Two equal gears in a robot's wrist have to turn the same way, and need a third between them. That gear is yours.

Heights count from the floor of the gear room:
- The neighbours have module 2, 23 teeth and a 20° pressure angle, from 10 to 24 mm. Their axes lie 54 mm to either side, in one line with yours. Their teeth are thinned by 0.05 mm; each mesh should have 0.1 mm of backlash.
- A fixed pin carries one ball bearing, 12 × 32 × 10 mm, from 12 to 22 mm. A screw and washer, 15 mm across, hold its inner ring from above.
- The pin's foot fills the space up to 9 mm. The heads of its two M6 screws, 25 mm to either side of the pin's axis, reach 9.5 mm.
- The cover is at 30 mm. Round the pin there is room for 82 mm across.

Each mesh passes 23 N m at peak, as measured on the 23-tooth gears, in both directions, at about 2,200 rpm. The room is greased and sealed. 400 a year.

Each side must fit 54 mm, so the gear has 54 − 23 = 31 teeth. They are 14 mm wide, level with the neighbours, and 66 mm over the tips. The lower face clears the pin's foot by 1 mm, and the heads of its screws by 0.5 mm.

An idler's teeth are pushed from one side, then from the other, in every turn. 23 N m is 1,000 N at the tooth, about 100 MPa of bending that keeps reversing. Case-hardened 16MnCr5 suits that, with hard flanks over a tough core.

The bearing sits inside the gear, right under the teeth, so the two tooth forces hardly tilt it. Its seat is ground to 31.99 mm for a light press. A 2 mm lip of 28 mm bore stops the outer ring below, and a circlip groove holds it above.

The groove needs a little more depth than the teeth do, so a hub 44 mm across rises 2 mm above them. It ends 4 mm under the cover. More than 11 mm of steel is left between groove and tooth roots.

The part in CadQuery (millimetres):

```python
"""Idler gear. z = 0 is its lower face, 10 mm above the floor of the gear room; z points to the cover."""

import math
import cadquery as cq

LEAD = 0.8
TIGHT = 0.01
TRANSFER_IDLER = (2, 31, 14)  # module, teeth, width
BACKLASH = 0.05
BEARING = {"6201": (12, 32, 10)}
HOUSING = {number: outside - TIGHT for number, (_, outside, _) in BEARING.items()}
CIRCLIP, CIRCLIP_PLAY = {"6201": (2.8, 27.3, 33.7, 1.2)}, 0.1  # DIN 472, in a bearing seat's mouth: at, bore, outside, thick
IDLER_LIP = 2
IDLER_HUB = (44, 16)


def circlip_groove(number, face):
    at, _, outside, thick = CIRCLIP[number]
    top = face - at + CIRCLIP_PLAY
    return cq.Workplane("XY", origin=(0, 0, top)).circle(outside / 2).extrude(-(thick + CIRCLIP_PLAY))


def half_tooth(module, teeth, radius, backlash):
    """Half the angle, in radians, that a 20 degree involute tooth spans at a radius."""
    pitch_r, pressure = module * teeth / 2, math.radians(20)
    roll = math.acos(min(pitch_r * math.cos(pressure) / radius, 1))
    return (math.pi * module / 2 - backlash) / (2 * pitch_r) + math.tan(pressure) - pressure - math.tan(roll) + roll


def tip_radius(module, teeth):
    return module * (teeth / 2 + 1)


def tooth_gap(module, teeth, width, backlash):
    """One gap, on +x."""
    root, over = module * (teeth / 2 - 1.25), tip_radius(module, teeth) + 0.2
    foot = module * teeth / 2 * math.cos(math.radians(20))

    def flank(radius, side):
        angle = side * (math.pi / teeth - half_tooth(module, teeth, radius, backlash))
        return radius * math.cos(angle), radius * math.sin(angle)

    radii = [foot + (over - foot) * k / 4 for k in range(5)]
    return (
        cq.Workplane("XY")
        .moveTo(*flank(root, 1))
        .lineTo(*flank(foot, 1))
        .spline([flank(r, 1) for r in radii[1:]], includeCurrent=True)
        .lineTo(over + module, 0)
        .lineTo(*flank(over, -1))
        .spline([flank(r, -1) for r in radii[-2::-1]], includeCurrent=True)
        .lineTo(*flank(root, -1))
        .close()
        .extrude(width)
    )


def tooth_gaps(module, teeth, width, backlash=BACKLASH):
    """The gaps of a spur gear; a tooth stands on +x."""
    gap = tooth_gap(module, teeth, width, backlash).val()
    return (
        cq.Workplane("XY")
        .polarArray(0, 180 / teeth, 360, teeth)
        .eachpoint(lambda loc: gap.moved(loc))
    )


MODULE, TEETH, WIDTH = TRANSFER_IDLER
TIP = tip_radius(MODULE, TEETH)
IDLER_SEAT = HOUSING["6201"] / 2
IDLER_GEAR = [(14, 0), (TIP, 0), (TIP, WIDTH), (IDLER_HUB[0] / 2, WIDTH), (IDLER_HUB[0] / 2, IDLER_HUB[1]),
              (IDLER_SEAT + LEAD, IDLER_HUB[1]), (IDLER_SEAT, IDLER_HUB[1] - LEAD), (IDLER_SEAT, IDLER_LIP), (14, IDLER_LIP)]

result = (
    cq.Workplane("YZ")
    .polyline(IDLER_GEAR)
    .close()
    .revolve(360, (0, 0, 0), (0, 1, 0))
    .cut(tooth_gaps(MODULE, TEETH, WIDTH))
    .cut(circlip_groove("6201", IDLER_HUB[1]))
)
```
